- Closes one valve pocket of a high-pressure water pump and keeps the valve cartridge down. A farm mechanic must be able to undo it with an ordinary spanner.
- Datum: the pocket's outer face, z = 0, outward positive.
- Pocket: M24 x 1.5 thread, 13.5 mm deep, with a 25 mm counterbore 3 mm deep at its mouth for a 21.5 x 2 O-ring.
- Cartridge: 18 mm in diameter, its top at z = −11. A 4 mm stem rises 3 mm above that top, and two vent holes lie within 6.8 mm of the axis.
- Neighbouring caps stand 40 mm apart; the narrowest seat face is 32 mm across.
- Pressure: 207 bar, pulsing; 310 bar once, in the proof test.
- Cold water, outdoors. 1200 a year.

At proof, pressure on the 25 mm seal pushes with 31 × 491 = 15.2 kN. The thread runs from z = −11 to −3, with about 6.7 mm at full height. Taking half of that as metal in shear gives 15,200 / (0.5 × π × 23 × 6.7) = 63 MPa, which brass bar carries.

So the cap is turned from free-cutting brass and nickel plated. The relief above the thread doubles as the O-ring's groove, and the ring seals in the counterbore before water reaches the outside.

The end of the thread lands on the cartridge's rim at z = −11. A recess 14 mm wide and 3.5 deep clears the rising stem by 0.5 mm and leaves the vents open.

Outside, a 3 mm flange of 31 mm stays within the 32 mm face. Above it an 8 mm high hexagon, 27 across flats, takes a common spanner, and at 40 mm pitch a socket still fits between the neighbours.

The part in CadQuery (millimetres):

```python
"""Valve cap."""

import math
import cadquery as cq

M24_D, M24_PITCH = 24, 1.5
CAP_THREAD = 11
POPPET_D = 14
LIFT = 3
CAP_RECESS = LIFT + 0.5
CAP_AF, CAP_FLANGE, CAP_H = 27, 3, 11


def turned(*outline):
    """Revolves an outline of (diameter, z) about z."""
    return (
        cq.Workplane("XZ")
        .polyline([(d / 2, z) for d, z in outline])
        .close()
        .revolve(360, (0, 0, 0), (0, 1, 0))
    )


def flats(body, af, z0, z1):
    """Cuts a hexagon on a turned piece."""
    waste = (
        cq.Workplane("XY", origin=(0, 0, z0))
        .circle(af)
        .polygon(6, af / math.cos(math.pi / 6))
        .extrude(z1 - z0)
    )
    return body.cut(waste)


def male_stud(d, pitch, length):
    """Outline of a threaded stud from its tip at z = -length up to the relief under its shoulder."""
    root = round(d - 1.5 * pitch, 1)
    return (root - 0.4, -length), (d, -length + (d - root + 0.4) / 2), (d, -3), (root, -3), (root, 0)


cap = turned(
    (0, CAP_RECESS - CAP_THREAD), (POPPET_D, CAP_RECESS - CAP_THREAD), (POPPET_D, -CAP_THREAD),
    *male_stud(M24_D, M24_PITCH, CAP_THREAD),
    (31, 0), (31, CAP_H - 1.2), (CAP_AF - 0.5, CAP_H),
    (20, CAP_H), (20, CAP_H - 1), (8, CAP_H - 1), (8, CAP_H - 1.5), (0, CAP_H - 1.5),
)
cap = flats(cap, CAP_AF, CAP_FLANGE, CAP_H)

result = cap
```
